Rear wall of a pump controller, carrying fan, switch and cable connectors. Room air; 2,000 a year. Seen from behind: x from centre, z from the bench; mm.

- Case inside: walls ±96, floor 13.5, cover 120.5. Above z 94, strips line the walls to ±92.
- M4 case screws enter 10.5 behind the panel's outer face: walls z 44, cover x ±86, floor x 72.
- Fan, 80 square, bore 77, M4 on 71.5: (6.5, 80). Wire finger guard outside, on the same screws.
- Switch body 29.8 x 15.8, M3 38 apart: (-57, 103.5).
- Connector barrels 26, M3 on 27: (-57, 71.5), (75, 74). Barrel 33.4, M3 on 31.75: (72, 35).
- Spare connector hole 22, key slot 2 wide, 2.7 deep at right: (62.3, 107).
- Socket plate: passage x -82 to 41, z 18 to 38; M3 at (-87.5, 21), (46.5, 21), (-37.8, 46), (-87.5, 46).
- Earth M4: screw outside (-86, 63.5), pressed stud inside (-62, 46).

Case screws come from all four sides, so the panel carries its own threads on flanges folded forward: two at the cover, one at the floor and one at each wall. It is 1.5 mm stainless 304, turret-punched and folded. Each M4 thread is extruded into a collar, which makes 3 mm of thread, or 4.3 pitches. The outside earth screw gets the same collar.

Above z 91.5 the panel steps in to ±91.7, to pass between the strips on the walls. Reliefs 2 mm wide beside the flanges keep the folds from tearing.

The fan opening is a 76.5 mm square with its corners cut by 13.5. A full square would swallow the screw holes; the cut leaves 3.6 mm of metal beside each, and still clears the fan's round bore at the corners.

Barrel holes are 0.6 mm over the barrels. The socket plate's M3 holes are 4.2 mm, for pressed nuts.

The model, in CadQuery:

```python
"""Rear panel, drawn flat: y is the height from the bench, z = 0 the outer face, and the flanges point to -z, into the case."""

import math
import cadquery as cq

WIDTH = 195
HEIGHT = 110
SHEET, BEND_R = 1.5, 1.5
FOLD = SHEET + BEND_R
FOOT_H = 12
BOTTOM, TOP = FOOT_H, FOOT_H + HEIGHT
FLOOR, CEILING, WALL = BOTTOM + SHEET, TOP - SHEET, WIDTH / 2 - SHEET
M3_CLEAR = 3.6
M4_CLEAR = 4.8
CLINCH_HOLE = {3: 4.2, 4: 5.4}
COLLAR_D, COLLAR_H = 4 + SHEET, 1.5  # extruded round the M4 threads in sheet
SIDE_YS = [11.5 + 128.5 * i for i in range(4)]
FLANGE_SCREW_Z = 44
TAB_X = 86
FLOOR_SCREW = (72, SIDE_YS[0])
RAIL_T = 4


def corners(w, h, at=(0, 0)):
    return [(at[0] + i * w / 2, at[1] + j * h / 2) for i, j in ((-1, -1), (1, -1), (1, 1), (-1, 1))]


REAR_Y, PANEL_TOP, PANEL_BOTTOM, SHOULDER_Z = 1, CEILING - 0.2, FLOOR + 0.5, 91.5
FAN_AT = (6.5, 80)
FAN_PITCH = 71.5
FAN_OPENING = 76.5
FAN_CORNER = 13.5
FAN_SCREWS = corners(FAN_PITCH, FAN_PITCH, FAN_AT)
BREAKER_AT = (-57, 103.5)
BREAKER_OPENING = (30.4, 16.4)
BREAKER_PITCH = 38
BREAKER_SCREWS = [(BREAKER_AT[0] + i * BREAKER_PITCH / 2, BREAKER_AT[1]) for i in (-1, 1)]
MAINS_AT, MOTOR_AT, BEARING_AT = (-57, 71.5), (75, 74), (72, 35)
MS_PITCH = 27
MS_REAR = 26
PT_PITCH = 31.75
PT_REAR = 33.4
SHELL_PLAY = 0.6
SHELL_SCREWS = corners(MS_PITCH, MS_PITCH, MAINS_AT) + corners(MS_PITCH, MS_PITCH, MOTOR_AT) + corners(PT_PITCH, PT_PITCH, BEARING_AT)
SPARE_AT = (62.3, 107)
SPARE_D = 22
SPARE_KEY = (5.4, 2)
EARTH_AT = (-86, 63.5)
PLATE_SCREWS = [(-87.5, 21), (46.5, 21), (-37.8, 46), (-87.5, 46)]
HATCH = (-82, 41, 18, 38)  # left, right, bottom, top
HOLE_DEPTH, TAB_DEPTH, LIP_X = SIDE_YS[0] - REAR_Y, 17, WALL - RAIL_T - 0.3
TAB_SPAN, SILL_SPAN, RELIEF = (81, LIP_X), (62, 82), 2  # reliefs as wide as a punch
LIP_SPAN = (SHOULDER_Z + RELIEF, CEILING - 2 * FOLD - RELIEF)
# angle, edge, span, depth, holes
REAR_FLANGES = [*[(90, CEILING, sorted(i * x for x in TAB_SPAN), TAB_DEPTH, [(i * TAB_X, HOLE_DEPTH)]) for i in (-1, 1)],
                *[(a, LIP_X, LIP_SPAN, 6.5, []) for a in (0, 180)],
                (270, -FLOOR, SILL_SPAN, TAB_DEPTH, [(FLOOR_SCREW[0], HOLE_DEPTH)]),
                *[(a, WALL, (FLOOR + FOLD + RELIEF, SHOULDER_Z), TAB_DEPTH, [(FLANGE_SCREW_Z, HOLE_DEPTH)]) for a in (0, 180)]]
BOND_AT = (-62, 46)  # inside earth stud, behind the socket plate


def shifted(points, *origins):
    return [(x + at[0], y + at[1]) for at in origins for x, y in points]


def between(left, right, low, high):
    return [(left, low), (right, low), (right, high), (left, high)]


def flange(f, tapped=False):
    """A flange folded down from a sheet whose outside is z = 0; tapped holes have an extruded M4 collar."""
    angle, edge, span, depth, holes = f
    way = 1 if angle in (0, 270) else -1
    start, end = sorted(way * s for s in span)
    x, z = edge - FOLD, -FOLD
    diagonal = math.sqrt(0.5)
    body = (
        cq.Workplane("XZ", origin=(0, end, 0))
        .moveTo(x, 0)
        .threePointArc((x + FOLD * diagonal, z + FOLD * diagonal), (edge, z))
        .lineTo(edge, -depth)
        .lineTo(edge - SHEET, -depth)
        .lineTo(edge - SHEET, z)
        .threePointArc((x + BEND_R * diagonal, z + BEND_R * diagonal), (x, -SHEET))
        .close()
        .extrude(end - start)
    )
    for along, hole_depth in holes:
        face = cq.Workplane("YZ", origin=(edge, way * along, -hole_depth))
        if tapped:
            body = body.union(face.circle(COLLAR_D / 2).extrude(-(SHEET + COLLAR_H)))
        drill = cq.Workplane("YZ", origin=(edge, way * along, -hole_depth))
        body = body.cut(drill.circle(2 if tapped else M4_CLEAR / 2).extrude(-FOLD))
    return body.rotate((0, 0, 0), (0, 0, 1), angle)


REAR_HOLES = {M4_CLEAR: FAN_SCREWS, M3_CLEAR: BREAKER_SCREWS + SHELL_SCREWS, CLINCH_HOLE[3]: PLATE_SCREWS, SPARE_D: [SPARE_AT],
              MS_REAR + SHELL_PLAY: [MAINS_AT, MOTOR_AT], PT_REAR + SHELL_PLAY: [BEARING_AT], 4: [BOND_AT]}
SPARE_KEY_AT = (SPARE_AT[0] + SPARE_D / 2, SPARE_AT[1])
FAN_OCTAGON = [(i * (FAN_OPENING / 2 - a), j * (FAN_OPENING / 2 - b)) for i, j in ((1, 1), (-1, 1), (-1, -1), (1, -1))
               for a, b in ((0, FAN_CORNER), (FAN_CORNER, 0))[::i * j]]
RELIEFS = [(SILL_SPAN[0] - RELIEF / 2, FLOOR + FOLD), (SILL_SPAN[1] + RELIEF / 2, FLOOR + FOLD),
           *[(i * (TAB_SPAN[0] - RELIEF / 2), CEILING - FOLD) for i in (-1, 1)],
           *[(i * (LIP_X - FOLD), SHOULDER_Z + RELIEF / 2) for i in (-1, 1)]]

part = (
    cq.Workplane("XY")
    .polyline(between(FOLD - WALL, WALL - FOLD, FLOOR + FOLD, SHOULDER_Z)).close().extrude(-SHEET)
    .polyline(between(FOLD - LIP_X, LIP_X - FOLD, SHOULDER_Z, CEILING - FOLD)).close().extrude(-SHEET)
    .polyline(between(-LIP_X, LIP_X, LIP_SPAN[1] + RELIEF, CEILING - FOLD)).close().extrude(-SHEET)
    .polyline(between(RELIEF - TAB_SPAN[0], TAB_SPAN[0] - RELIEF, CEILING - FOLD, PANEL_TOP)).close().extrude(-SHEET)
    .polyline(between(FOLD - WALL, SILL_SPAN[0] - RELIEF, PANEL_BOTTOM, FLOOR + FOLD)).close().extrude(-SHEET)
    .polyline(between(SILL_SPAN[1] + RELIEF, WALL - FOLD, PANEL_BOTTOM, FLOOR + FOLD)).close().extrude(-SHEET)
    .pushPoints(RELIEFS).rect(RELIEF, RELIEF).cutThruAll()
    .polyline(between(*HATCH)).close().cutThruAll()
    .polyline(shifted(FAN_OCTAGON, FAN_AT)).close().cutThruAll()
    .pushPoints([BREAKER_AT]).rect(*BREAKER_OPENING).cutThruAll()
    .pushPoints([SPARE_KEY_AT]).slot2D(*SPARE_KEY).cutThruAll()
)
for d, places in REAR_HOLES.items():
    part = part.pushPoints(places).circle(d / 2).cutThruAll()

for f in REAR_FLANGES:
    part = part.union(flange(f, tapped=True))

part = part.union(cq.Workplane("XY").pushPoints([EARTH_AT]).circle(COLLAR_D / 2).extrude(-(SHEET + COLLAR_H)))
part = part.cut(cq.Workplane("XY").pushPoints([EARTH_AT]).circle(2).extrude(-FOLD))

result = part
```
